Each end of a warehouse robot carries a rubber contact edge, 24 mm high, that must stop it on touch; this part backs that edge from one side of the body round to the other. Seen from above, with the robot's centre as datum, the body shell has its nose at 456, a nose arc of radius 740, corners of radius 125 and straight sides 321 out. The shell's rim is 57.5 mm above the ground. The floor plate, 5 mm thick with its underside 25 up, can be cut to suit the part's inner face. At the rear the part is welded instead to a tail plate that comes off with it, 5 mm thick with its underside 30 up, and only 280 wide; there a tongue welded inside each end of the part slips in behind the skirt. Side skirts end 277 from the centre. The edge's middle lies 43 up, and its 4 mm cable leaves inward 110 to one side. The robot weighs 180 kg, carries up to 1,000 kg more and bumps things indoors. Yearly need: 1,000.

The edge needs a smooth, stiff backing that follows the shell. A strip of S235, 3 mm thick and 32 high, is laser cut flat with its cable hole and then rolled. It is welded along the plate inside it and powder coated.

Rolling can't change radius at a point, so I put 4 mm of flat between the nose arc and each corner. To keep nose and width where they are, the nose arc shrinks to 728 mm. That moves the face at most about 0.6 mm off the shell's line, near the corners.

The strip stands from 25 to 57 up, so the 24 mm edge has metal above and below it. Its ends are straight and stop at 280, 3 mm short of the skirts. The cable passes a 7 mm hole, which leaves room to bed it in adhesive. Both ends of the robot take the same rail. At the rear about 270 mm of it at each side lies beyond the tail plate, and there the strip alone isn't stiff: some 25 N on a corner, 175 mm from the plate, bend it by 3 mm. So the rear floor must be cut to end at most 3 mm behind the strip, which then rests on the floor's edge when something pushes, yet still comes off with its plate.

The model, in CadQuery:

```python
"""Bumper rail."""

import math
import cadquery as cq

GROUND_GAP = 25
SKIRT_TOP, SKIRT_T = 57, 3
NOSE_X, HALF_WIDTH = 456, 321  # at the top of the skirt
NOSE_R, CORNER_R = 740, 125
BUMPER_X = 280
BUMPER_Z = 31
BUMPER_H = 24
ROLL_FLAT = 4


def polar(radius, degrees):
    return radius * math.cos(math.radians(degrees)), radius * math.sin(math.radians(degrees))


def tan(degrees):
    return math.tan(math.radians(degrees))


def plan_arcs(nose, half_width, end_r, corner_r, flat=0.0):
    """Where the side's straight ends, the angle from the nose to the corner's arc, and the radius of the end."""
    turn = math.degrees(math.asin((half_width - corner_r) / (end_r - corner_r)))
    end_r -= flat / tan(turn)
    return nose - end_r + polar(end_r - corner_r, turn)[0] - polar(flat, turn)[1], turn, end_r


def body_plan(inset=0.0, flat=0.0):
    """Straight sides, arched end and round corners, from BUMPER_X on; a rolled strip needs a flat between two arcs."""
    side, turn, end_r = plan_arcs(NOSE_X, HALF_WIDTH, NOSE_R, CORNER_R, flat)
    wide = HALF_WIDTH - inset

    def corner(degrees):
        x, y = polar(CORNER_R - inset, degrees)
        return side + x, HALF_WIDTH - CORNER_R + y

    corner_x, corner_y = corner(turn)
    middle_x, middle_y = corner((turn + 90) / 2)
    end_x, end_y = polar(end_r - inset, turn)
    end_x += NOSE_X - end_r
    return (
        cq.Workplane("XY", origin=(0, 0, GROUND_GAP))
        .moveTo(BUMPER_X, -wide)
        .lineTo(side, -wide)
        .threePointArc((middle_x, -middle_y), (corner_x, -corner_y))
        .lineTo(end_x, -end_y)
        .threePointArc((NOSE_X - inset, 0), (end_x, end_y))
        .lineTo(corner_x, corner_y)
        .threePointArc((middle_x, middle_y), (side, wide))
        .lineTo(BUMPER_X, wide)
        .close()
    )


BUMPER_LEAD, LEAD_HOLE_D = (110, BUMPER_Z + BUMPER_H / 2), 7  # y and z of its cable, which is bedded in the hole with its adhesive

lead_hole = (
    cq.Workplane("YZ", origin=(NOSE_X, 0, 0))
    .moveTo(*BUMPER_LEAD)
    .circle(LEAD_HOLE_D / 2)
    .extrude(-20)
)

result = (
    body_plan(0, ROLL_FLAT)
    .extrude(SKIRT_TOP - GROUND_GAP)
    .cut(body_plan(SKIRT_T, ROLL_FLAT).extrude(SKIRT_TOP - GROUND_GAP))
    .cut(lead_hole)
)
```
